Two pistons in a 30 mm bore push this toothed bar to and fro, and it turns a pinion whose axis crosses the bore axis at right angles. Take the bore axis and mid-length as datum.

- Pinion: module 1, 12 teeth, 20 degrees, profile shift +0.4, tip circle 14.8 mm, 15 mm wide; it slides in sideways at assembly, in one tooth position
- Stroke 18.85 mm, with up to 0.6 mm more at each end
- Force 707 N from either piston, along the bore axis
- Pistons seat 22.7 mm either side of the middle, in a recess 20.4 across and 3 deep with a 7 mm pilot bore 1.7 deep, each held by an M4 screw on the axis
- A sliding shoe, 14 mm wide, backs the bar 12 mm from the axis, on two 2 mm pins 34 mm apart
- Total tooth play 0.1 mm, shared equally with the pinion

10,000 are needed a year.

The teeth must lie 6.4 mm off the axis, but the pistons push on it. So the rack is a spine with a lug at each end that rises past the axis, and the force enters at the pistons' centres. The teeth still resist it 6 mm off the axis, and the shoe and the pistons carry that couple, 707 × 6 = 4.2 N m, into the bore.

It is sawn from bright C45 flat bar, 16 × 14 mm, then milled, and its teeth are cut and induction hardened. The notch between the lugs is 36 mm long: the pinion needs 18.85 + 14.8 = 33.7, and the rest covers overtravel. Ten gaps make nine teeth.

Under the gaps the spine is 4.35 mm deep. At 707 N it sees about 170 MPa if it carries the whole moment. The pin holes therefore lie beyond the teeth, where the spine is thicker.

Each end is rounded to 20 mm and has a 6.9 mm pilot. One straight line of drilling and tapping serves both M4 threads. The tooth ends are chamfered on the pinion's side of entry, and a small dimple marks the right position.

The model, in FreeCAD:

```python
"""Rack. The origin lies on the bore's axis. The two lugs rise to it, so that the pistons push centrally."""

import math
import FreeCAD as App
import Part
from FreeCAD import Vector

BORE = 30
SWING = 180
MODULE, TEETH, PRESSURE_ANGLE = 1, 12, 20
SHIFT = 0.4
BACKLASH = 0.05  # on each of the two
PITCH_R = MODULE * TEETH / 2
TOOTH_PITCH = math.pi * MODULE
RACK_LINE = PITCH_R + SHIFT * MODULE  # the rack's pitch line, from the shaft's axis
STROKE = PITCH_R * math.radians(SWING)
END_GAP = 0.6  # from piston to cover with the shaft on its stop: 3 degrees of trim take 0.31, the lengths' tolerances 0.2
DRILL_POINT = 140
LEAD_IN = 0.3
BODY_L = 80
SPIGOT_L = 2
PISTON_T = 8.3
PISTON_X = BODY_L / 2 - SPIGOT_L - STROKE / 2 - END_GAP - PISTON_T  # inner face, from the rack's middle
RACK_SEAT_DEPTH = 3
PILOT_BORE = 7
RACK_W, RACK_BACK, RACK_TOP = 14, -12, 4  # bright flat bar 16 x 14
RACK_GAPS = 10
RACK_FACE = -(RACK_LINE - MODULE)
NOTCH_L, NOTCH_R = 36, 2  # the pinion's room between the two lugs
TOOTH_LEAD, TOOTH_LEAD_L = 0.8, (RACK_GAPS - 1) * TOOTH_PITCH  # on the side from which the pinion enters
MARK_D, MARK_X, MARK_Z = 1.2, -STROKE / 2, -10  # timing mark, on the spine's neutral line
RACK_SHOULDER_X = PISTON_X + RACK_SEAT_DEPTH
RACK_END_D, RACK_END_L, RACK_END_R = 20, RACK_SEAT_DEPTH + 0.2, 0.5
PILOT_D, PILOT_L = PILOT_BORE - 0.1, 1.5
CONNECT_M = 4
PIN_D = 2
PIN_DEPTH = 2.2
PIN_SPACING = 34  # beyond the teeth, where the spine is thicker


def tan(degrees):
    return math.tan(math.radians(degrees))


def point_length(d):
    return d / 2 / tan(DRILL_POINT / 2)


def polygon(*points):
    """A face from its corners."""
    corners = [Vector(*p) for p in points]
    return Part.Face(Part.makePolygon(corners + corners[:1]))


def rounded_rectangle(x, z, length, height, r):
    """A face in the XZ plane, centred on x, with its low side at z."""
    left, right = x - length / 2 + r, x + length / 2 - r
    low, high = z + r, z + height - r
    arcs = []
    for i, (cx, cz) in enumerate([(right, high), (left, high), (left, low), (right, low)]):
        angles = [math.radians(90 * i + a) for a in (0, 45, 90)]
        arcs.append([Vector(cx + r * math.cos(a), 0, cz + r * math.sin(a)) for a in angles])
    edges = []
    for i, arc in enumerate(arcs):
        edges.append(Part.Arc(*arc).toShape())
        edges.append(Part.LineSegment(arc[2], arcs[(i + 1) % 4][0]).toShape())
    return Part.Face(Part.Wire(edges))


def drilled(d, depth, x):
    """A blind hole up from the rack's back, with the drill's point."""
    return [
        Part.makeCylinder(d / 2, depth, Vector(x, 0, RACK_BACK)),
        Part.makeCone(d / 2, 0, point_length(d), Vector(x, 0, RACK_BACK + depth)),
    ]


depth = 2.25 * MODULE
mouth = TOOTH_PITCH / 2 + BACKLASH + 2 * MODULE * tan(PRESSURE_ANGLE)
root = mouth - 2 * depth * tan(PRESSURE_ANGLE)

rack = Part.makeBox(
    2 * RACK_SHOULDER_X, RACK_W, RACK_TOP - RACK_BACK,
    Vector(-RACK_SHOULDER_X, -RACK_W / 2, RACK_BACK),
)
notch = rounded_rectangle(0, RACK_FACE, NOTCH_L, BORE, NOTCH_R)
notch.translate(Vector(0, -RACK_W / 2, 0))
rack = rack.cut(notch.extrude(Vector(0, RACK_W, 0)))

gap = polygon(
    (-mouth / 2, -RACK_W / 2, RACK_FACE),
    (-root / 2, -RACK_W / 2, RACK_FACE - depth),
    (root / 2, -RACK_W / 2, RACK_FACE - depth),
    (mouth / 2, -RACK_W / 2, RACK_FACE),
).extrude(Vector(0, RACK_W, 0))
for i in range(RACK_GAPS):
    rack = rack.cut(gap.translated(Vector((i - (RACK_GAPS - 1) / 2) * TOOTH_PITCH, 0, 0)))

# lead-in on the teeth's ends
lead = polygon(
    (-TOOTH_LEAD_L / 2, RACK_W / 2 + TOOTH_LEAD, RACK_FACE),
    (-TOOTH_LEAD_L / 2, RACK_W / 2, RACK_FACE + TOOTH_LEAD),
    (-TOOTH_LEAD_L / 2, RACK_W / 2 - TOOTH_LEAD, RACK_FACE),
    (-TOOTH_LEAD_L / 2, RACK_W / 2, RACK_FACE - TOOTH_LEAD),
).extrude(Vector(TOOTH_LEAD_L, 0, 0))
rack = rack.cut(lead)

rack = rack.cut(Part.makeCone(MARK_D / 2, 0, MARK_D / 2, Vector(MARK_X, RACK_W / 2, MARK_Z), Vector(0, -1, 0)))

for s in (1, -1):
    # each end is rounded to enter its piston
    end = rounded_rectangle(s * RACK_SHOULDER_X, RACK_END_D / 2, 2 * RACK_END_L, RACK_W, RACK_END_R)
    rack = rack.cut(end.revolve(Vector(0, 0, 0), Vector(1, 0, 0), 360))
    axis = Vector(s, 0, 0)
    pilot = Part.makeCylinder(PILOT_D / 2, PILOT_L - LEAD_IN, axis * RACK_SHOULDER_X, axis)
    tip = Part.makeCone(
        PILOT_D / 2, PILOT_D / 2 - LEAD_IN, LEAD_IN,
        axis * (RACK_SHOULDER_X + PILOT_L - LEAD_IN), axis,
    )
    rack = rack.fuse(pilot.fuse(tip)).removeSplitter()

rack = rack.cut(Part.makeCylinder(CONNECT_M / 2, BODY_L, Vector(-BODY_L / 2, 0, 0), Vector(1, 0, 0)))

for x in (-PIN_SPACING / 2, PIN_SPACING / 2):
    for tool in drilled(PIN_D, PIN_DEPTH, x):
        rack = rack.cut(tool)

result = rack.removeSplitter()
Part.show(result)
```
